- Tyre of a longboard wheel, for town paving and gentle hills.
- Size fixed by the replacement market: 70 mm across, 51 mm wide.
- Datum: the face of the inner bearing that looks toward the truck; z runs outward along the axle.
- Plastic hub inside it: 24 mm long from z = 0 and 26.5 mm across, with a mid-length flange 40 mm across and 2.5 mm thick that has eight 3.5 mm holes.
- Truck side: a 14.5 mm beam end stops 1 mm before z = 0.
- Outside: a nut 12.7 mm across flats; the axle ends at z = 32.5. A socket must reach the nut, and kerbs must not.
- Load: 500 N, with side force when the wheel skids.
- Wet roads, grit.
- 80,000 a year.

The tread has to grip, roll quietly and stay on its hub when it skids. I pour polyurethane rubber, about 78A, round the hub in a metal mould. It runs through the flange's eight holes and joins on both sides, so the tyre is keyed as well as bonded.

The 51 mm width runs from z = −8 to z = 43. Both faces are dished, and the dishes open along the axis so that the mould can part. The shallow inner one lets the truck's beam end reach the bearing. The outer one narrows to about 27 mm round the nut, which leaves room for a socket, and the axle's end lies 10.5 mm inside the outer face, away from kerbs.

The lips are rounded 4 mm inside and 3 mm outside, leaving 44 mm of flat tread. The mould parts at the inner lip, so no seam crosses the tread.

The part in OpenSCAD (millimetres):

```openscad
/* Wheel. */

$fn = 96;

WHEEL_D = 70;
WHEEL_W = 51;
INNER_DISH = 8;
INNER_LIP_R = 4;
OUTER_LIP_R = 3;
BEARING_W = 7;
SPACER_L = 10;
CORE_L = 2 * BEARING_W + SPACER_L;
CORE_D = 26.5;
KEY_D = 40;
KEY_T = 2.5;
KEY_HOLE_D = 3.5;
KEY_HOLES = 8;

eps = 0.01;

function unit(v) = v / norm(v);

// Points of an arc of radius r that rounds the corner p between a and b.
function fillet(a, p, b, r) =
    let (
        u = unit(a - p),
        v = unit(b - p),
        half = acos(u * v) / 2,
        centre = p + unit(u + v) * r / sin(half),
        first = p + u * r / tan(half) - centre,
        start = atan2(first[1], first[0]),
        turn = (180 - 2 * half) * sign(cross(p - a, b - p)),
        steps = ceil(abs(turn) / 6)
    )
    [for (i = [0:steps])
        let (angle = start + turn * i / steps)
        centre + r * [cos(angle), sin(angle)]];

// Half section of the core's outside, with the flange that keys the urethane.
module wheel_core_section() {
    middle = CORE_L / 2;
    polygon([
        [-1, -eps], [CORE_D / 2, -eps], [CORE_D / 2, 0],
        [CORE_D / 2 + 0.2, middle - KEY_T / 2], [KEY_D / 2, middle - KEY_T / 2],
        [KEY_D / 2, middle + KEY_T / 2], [CORE_D / 2 + 0.2, middle + KEY_T / 2],
        [CORE_D / 2, CORE_L], [CORE_D / 2, CORE_L + eps], [-1, CORE_L + eps],
    ]);
}

// The urethane that fills the holes of the flange.
module key_holes() {
    for (i = [0:KEY_HOLES - 1])
        rotate([0, 0, i * 360 / KEY_HOLES])
            translate([(KEY_D + CORE_D) / 4, 0, CORE_L / 2])
                cylinder(d = KEY_HOLE_D, h = KEY_T + 2 * eps, center = true);
}

// The wheel's outside: a shallow inner dish, the tread, and a deep outer dish round the nut.
module wheel_body_section() {
    inner = -INNER_DISH;
    outer = WHEEL_W - INNER_DISH;
    hub = CORE_D / 2;
    corners = [
        [[hub + 3, 0], 5],
        [[25, inner], 3],
        [[WHEEL_D / 2, inner], INNER_LIP_R],
        [[WHEEL_D / 2, outer], OUTER_LIP_R],
        [[30, outer], 3],
        [[hub + 1, outer - 8], 3],
    ];
    path = [[0, 0], for (c = corners) c[0], [hub, CORE_L]];
    polygon([
        [0, 0],
        for (i = [0:len(corners) - 1])
            each fillet(path[i], path[i + 1], path[i + 2], corners[i][1]),
        [hub, CORE_L],
        [0, CORE_L],
    ]);
}

module wheel() {
    rotate_extrude()
        difference() {
            wheel_body_section();
            wheel_core_section();
        }
    key_holes();
}

wheel();
```
